The glossy lid is the face of a round robot vacuum cleaner and gets touched, wiped and leaned on. It lies on a domed shell of 830 mm radius whose crown is 67.5 mm above the floor, with 0.1 mm left for its fixing, inside a round recess of 119.2 mm radius and about 2.3 mm depth; a button ring of 64 mm diameter stands through its centre. Measured from that centre, the shell offers 4 mm holes at (±80, ±48) mm to stop it turning, and a pocket 9 mm wide at the rear edge with 0.8 mm of free depth below the lid; we need 100,000 a year.

Looks decide here, and the shell carries the load. Polycarbonate moulded in a polished cavity that is heated while it fills gives the gloss without paint.

The lid is an even 2.5 mm thick and follows the shell's 830 mm curve, so double-sided tape 0.1 mm thick touches everywhere. Its 119 mm radius leaves 0.2 mm in the recess. The hole clears the ring by about 0.15 mm, so the ring touches first and centres it.

Four 3 mm pegs only stop it turning. In 4 mm holes they leave room for two large mouldings that shrink differently. Solid pegs would be thicker than the 2.5 mm lid, and each would show as a sink mark in the gloss. So each peg has a 1.5 mm bore from its tip up to the lid's underside, which leaves it a wall of about 0.7 mm, under a third of the lid's.

The gate must not mark the visible face. A small flat under the rear edge, 7 mm wide, takes it, and the shell's pocket hides the stub. From there the melt parts round the ring's hole and meets again ahead of it, which in a cool mould leaves a visible weld line. So the cavity is heated above polycarbonate's softening point, about 145 °C, while it fills, and cooled before the lid comes out. The upper outer edge has a 0.5 mm radius for the hand.

The model, in FreeCAD:

```python
"""Lid."""

import math
import FreeCAD as App
import Part
from FreeCAD import Vector

WALL = 2.5
SLIGHT = 0.6
BODY_R = 160
LID_R, LID_APEX, LID_CURVE, LID_THICK, TAPE = 119, 70.1, 830, WALL, 0.1
LID_PAD = (7, 3.5)  # a flat under the lid's rear edge, where it is gated
SHELL_APEX = LID_APEX - LID_THICK - TAPE
RING_R = 32
LID_PEGS = [(x, y) for x in (-80, 80) for y in (-48, 48)]
LID_PEG_D, LID_PEG_BORE = 3, 1.5  # hollow, so that no sink marks show in the gloss
LID_ROUND = 0.5


def dome(apex, r):
    """The point at radius r on a sphere of the lid's curvature."""
    return Vector(r, 0, apex - LID_CURVE + math.sqrt(LID_CURVE**2 - r**2))


def bosses(points, z0, z1, d):
    """Round posts that taper from z0 to z1."""
    height = abs(z1 - z0)
    end_r = d / 2 - height * math.tan(math.radians(SLIGHT))
    return [Part.makeCone(d / 2, end_r, height, Vector(x, y, z0), Vector(0, 0, z1 - z0))
            for x, y in points]


# the rounded upper rim touches both the dome and the outer wall
centre = Vector(
    LID_R - LID_ROUND,
    0,
    LID_APEX - LID_CURVE + math.sqrt((LID_CURVE - LID_ROUND)**2 - (LID_R - LID_ROUND)**2),
)
rim = dome(LID_APEX, centre.x * LID_CURVE / (LID_CURVE - LID_ROUND))
side = centre + Vector(LID_ROUND, 0, 0)
middle = centre + ((rim - centre) + (side - centre)).normalize() * LID_ROUND

top = [dome(LID_APEX, RING_R + 0.15), dome(LID_APEX, 75), rim]
under = [dome(LID_APEX - LID_THICK, r) for r in (LID_R, 75, RING_R + 0.1)]
section = Part.Wire([
    Part.Arc(*top).toShape(),
    Part.Arc(rim, middle, side).toShape(),
    Part.LineSegment(side, under[0]).toShape(),
    Part.Arc(*under).toShape(),
    Part.LineSegment(under[-1], top[0]).toShape(),
])
lid = Part.Face(section).revolve(Vector(0, 0, 0), Vector(0, 0, 1), 360)

seat = dome(SHELL_APEX, math.hypot(*LID_PEGS[0])).z
lid = lid.fuse(bosses(LID_PEGS, seat + 0.8, seat - 2, LID_PEG_D)).removeSplitter()
lid = lid.cut(bosses(LID_PEGS, seat - 2, seat + TAPE, LID_PEG_BORE))  # up to the lid's underside

pad_y = LID_R - LID_PAD[1]
pad = Part.makeBox(
    LID_PAD[0], BODY_R - pad_y, 1,
    Vector(-LID_PAD[0] / 2, pad_y, dome(LID_APEX - LID_THICK, LID_R).z),
)
corners = [e for e in pad.Edges if e.BoundBox.ZLength > 0.5 and e.CenterOfMass.y < pad_y + 0.01]
pad = pad.makeFillet(0.5, corners)
pad = pad.common(Part.makeCylinder(LID_R, LID_APEX))
lid = lid.fuse(pad).removeSplitter()

result = lid
Part.show(result)
```
